One rod delivers both motions of an air drive: 80 mm of sliding and a swivel. All positions are from the piston's rear face with the rod drawn in, forward positive.

- Piston: 15 mm bore from -5 to 28 mm. Its rear collar can be rolled into a groove. An O-ring 12.5 x 1.5 seals it on the rod.
- Drive: a bush with a 10.1 mm square hole, from -35 to -15 mm, turns the rod in every position. A soft square seal stands just in front of it.
- Front guide: 20 mm bore from 129 to 159 mm, then a 20 mm lip seal at about 170 mm.
- Rear end of the hollow shaft round the rod: -101 mm. The rod must stand out at least 10 mm there at full stroke, for a spanner.
- Tool: hub with a 16 mm bore, 42 mm long, a key 5 x 5 x 36 and an M5 end screw. The rod's tip is at 230 mm.
- Loads: 13.6 Nm, 563 N, 9 kg at the tip.
- 600 a year.

The rod is a shaft, a slide and a seal track at once. I turn it from 42CrMo4, mill the flats and keyway, then grind and hard-chrome the seal tracks.

The tail is 10 mm square and starts at -198 mm. At full stroke it still stands 17 mm out at the rear. In torsion it sees 13,600 / (0.208 x 10³) = 65 MPa. Its corners are turned to 13.6 mm, and 30° lead-ins on the flats keep the tail from cutting the square seal during assembly.

The piston slides on from the rear to the shoulder of the 20 mm part. Its collar is rolled into a groove behind, so no thread weakens the rod.

The front part is ground to 19.92 mm, leaving room for 0.02 mm of chrome a side and running play. It ends in a 19 mm shoulder, where the tool's hub seats. An undercut in the corner lets the hub sit flat. The 16 mm end has the keyway and an M5 thread 12 mm deep. This end is 41 mm long, from the shoulder at 189 mm to the tip at 230 mm. The hub stands 1 mm past the tip, so the end screw's washer presses it against the shoulder. With an end of 42 mm, the same as the hub, the washer could land on the rod's tip and leave the hub loose.

The model, in CadQuery:

```python
"""Rod."""

from math import radians, tan
import cadquery as cq

SQUARE, SQUARE_CORNER_D, ROD_D, END_D, END_L = 10, 13.6, 20, 16, 41  # the end is 1 mm shorter than the tool's hub, so that its screw clamps the hub
CHROME = 0.02  # hard chrome on the rod's seal tracks, which are drawn without it
LEAD_L, LEAD_ANGLE = 1.2, 30  # leads the tail's flats into the square seal
HUB_SEAT_D, UNDERCUT_DEPTH, UNDERCUT_L, UNDERCUT_R = 19, 0.3, 2.5, 0.6  # the tool's hub seats on this shoulder; undercut DIN 509 E 0.6 x 0.3
SEAT_D, PISTON_L, CRIMP_L, CRIMP_D = 15, 28, 5, 13.6
KEY_W, KEY_L, KEY_DEPTH, KEY_END = 5, 36, 3, 2  # DIN 6885 A 5 x 5 x 36
END_THREAD = 12  # M5
PISTON_AT = 11
TAIL_AT, TIP_AT = -187, 241
TAP_DRILL = {3: 2.5, 5: 4.2, 6: 5}


def groove_in(bore, groove):
    d, start, end = groove
    return [(bore, start), (d, start), (d, end), (bore, end)]


ROD_TAIL, ROD_TIP = TAIL_AT - PISTON_AT, TIP_AT - PISTON_AT
ROD_FIT_D, SEAT_FIT_D, ROD_STEP = ROD_D - 0.04 - 2 * CHROME, SEAT_D - 0.02, ROD_TIP - END_L
CRIMP_GROOVE, ROD_GROOVE = (CRIMP_D, 1 - CRIMP_L, 3.5 - CRIMP_L), (SEAT_D - 2.3, 21, 23.1)  # the second for an O-ring 12.5 x 1.5
ROD_REAR = [(SQUARE_CORNER_D - 2, ROD_TAIL), (SQUARE_CORNER_D, ROD_TAIL + 1.8), (SQUARE_CORNER_D, -CRIMP_L), (SEAT_D - 0.6, -CRIMP_L), (SEAT_FIT_D, 0.3 - CRIMP_L)]
ROD_FRONT = [(SEAT_FIT_D, PISTON_L), (ROD_D - 0.6, PISTON_L), (ROD_FIT_D, PISTON_L + 0.3), (ROD_FIT_D, ROD_STEP - 1.5), (HUB_SEAT_D, ROD_STEP)]
UNDERCUT_D = END_D - 2 * UNDERCUT_DEPTH
UNDERCUT = [(UNDERCUT_D, ROD_STEP), (UNDERCUT_D, ROD_STEP + UNDERCUT_L - UNDERCUT_DEPTH / tan(radians(15))), (END_D, ROD_STEP + UNDERCUT_L)]
ROD_END = [(END_D, ROD_TIP - 0.8), (END_D - 1.6, ROD_TIP)]
LEAD_DEPTH = LEAD_L * tan(radians(LEAD_ANGLE))
KEY_MIDDLE, KEYWAY_W = ROD_TIP - KEY_END - KEY_L / 2, KEY_W - 0.03

# turned body, with the undercut's corner rounded
outside = ROD_REAR + groove_in(SEAT_FIT_D, CRIMP_GROOVE) + groove_in(SEAT_FIT_D, ROD_GROOVE) + ROD_FRONT + UNDERCUT + ROD_END
rod = (
    cq.Workplane("XZ")
    .polyline([(0, ROD_TAIL), *[(d / 2, z) for d, z in outside], (0, ROD_TIP)])
    .close()
    .revolve(360, (0, 0, 0), (0, 1, 0))
    .edges(cq.selectors.BoxSelector(
        (-END_D / 2, -END_D / 2, ROD_STEP - 0.1),
        (END_D / 2, END_D / 2, ROD_STEP + 0.1),
        boundingbox=True,
    ))
    .fillet(UNDERCUT_R)
)

# square tail
flats = (
    cq.Workplane("XY", origin=(0, 0, ROD_TAIL))
    .circle(ROD_D)
    .rect(SQUARE, SQUARE)
    .extrude(-CRIMP_L - ROD_TAIL)
)
rod = rod.cut(flats)

lead = (
    cq.Workplane("XZ")
    .polyline([(SQUARE / 2 - LEAD_DEPTH, ROD_TAIL), (SQUARE / 2, ROD_TAIL), (SQUARE / 2, ROD_TAIL + LEAD_L)])
    .close()
    .extrude(SQUARE / 2, both=True)
)
for angle in (0, 90, 180, 270):
    rod = rod.cut(lead.rotate((0, 0, 0), (0, 0, 1), angle))

# keyway
keyway = (
    cq.Workplane(cq.Plane(origin=(END_D / 2, 0, KEY_MIDDLE), xDir=(0, 0, 1), normal=(1, 0, 0)))
    .slot2D(KEY_L, KEYWAY_W)
    .extrude(-KEY_DEPTH)
)
rod = rod.cut(keyway)

# tapped hole in the tip
rod = (
    rod.faces(">Z")
    .workplane(origin=(0, 0, ROD_TIP))
    .cboreHole(TAP_DRILL[5], 5, END_THREAD, END_THREAD + 4)
)

result = rod
```
